In a rack drawer, a loose keyboard slopes toward the typist. Two of these parts hold up its rear edge and keep it in place. Distances are from the tray's floor and from the inner face of its back wall; both are 1.2 mm mild steel.

- The keyboard's underside rises 1.5 degrees toward the rear. It is 8 mm above the floor at 23.8 mm in front of the wall.
- A cone peg points down from the underside, 12.4 mm in front of the wall: 6 mm across at its root, 5 mm long. The keyboard may float about 1 mm forward or back, but should hardly move sideways.
- A typist's hands may put up to 80 N on one part.
- It becomes a permanent part of the tray, before the tray is painted.
- Needed: 6,000 a year.

A bent strip does this with no tooling of its own: 1.2 mm DC01, laser-cut, tumbled and bent once. The front leg stands on the floor. The top runs back at 1.5 degrees and ends at the tray's back wall, so it is held at both ends. Tack welds fix it, and it is coated with the tray.

It is 40 mm wide. With 80 N in the middle of the 23.8 mm span, the bending moment is about 480 N·mm. Across the hole 33 mm of width remains, and the stress there is about 60 MPa, well under the 140 MPa guaranteed for this steel.

The hole is 7 mm wide and 10 mm long. Sideways it leaves the peg's root 0.5 mm on each side. Lengthwise it leaves more than the 1 mm of float, so the peg never takes the push of the hands. The peg's cone finds the hole when the keyboard is laid in.

The model, in CadQuery:

```python
"""Rest. Lifts the keyboard's rear edge, and takes its peg.

y runs rearward from the leg's front face, which is 23.8 mm in front of the back wall's inner face; z runs up from the tray's floor.
TRAY_BACK (the back wall's outer face) and REST_Y (the leg's front face) are measured from the drawer's front.
"""

from math import cos, radians, sin, tan
import cadquery as cq

SHEET = 1.2
TRAY_BACK = 306
REST_Y = 281
REST_W = 40
REST_H = 8
REST_HOLE = (7, 10)
REST_HOLE_Y = 12
TILT = 1.5

half, deep, slope = SHEET / 2, TRAY_BACK - SHEET - REST_Y, tan(radians(TILT))
end_y, end_z = deep - 0.02, REST_H - half + deep * slope
across, up = half * sin(radians(TILT)), half * cos(radians(TILT))
rise = half / cos(radians(TILT))

section = [
    (0, 0),
    (0, REST_H - half + rise),
    (end_y - across, end_z + up),
    (end_y + across, end_z - up),
    (SHEET, REST_H - half + SHEET * slope - rise),
    (SHEET, 0),
]

# Bent sheet; inside radii are one thickness
rest = (
    cq.Workplane("YZ")
    .polyline(section)
    .close()
    .extrude(REST_W / 2, both=True)
    .edges(cq.selectors.NearestToPointSelector((0, 0, REST_H)))
    .fillet(2 * SHEET)
    .edges(cq.selectors.NearestToPointSelector((0, SHEET, REST_H - SHEET)))
    .fillet(SHEET)
)

hole = (
    cq.Workplane("XY")
    .box(*REST_HOLE, 4 * SHEET)
    .rotate((0, 0, 0), (1, 0, 0), TILT)
    .translate((0, REST_HOLE_Y, REST_H))
)

result = rest.cut(hole)
```
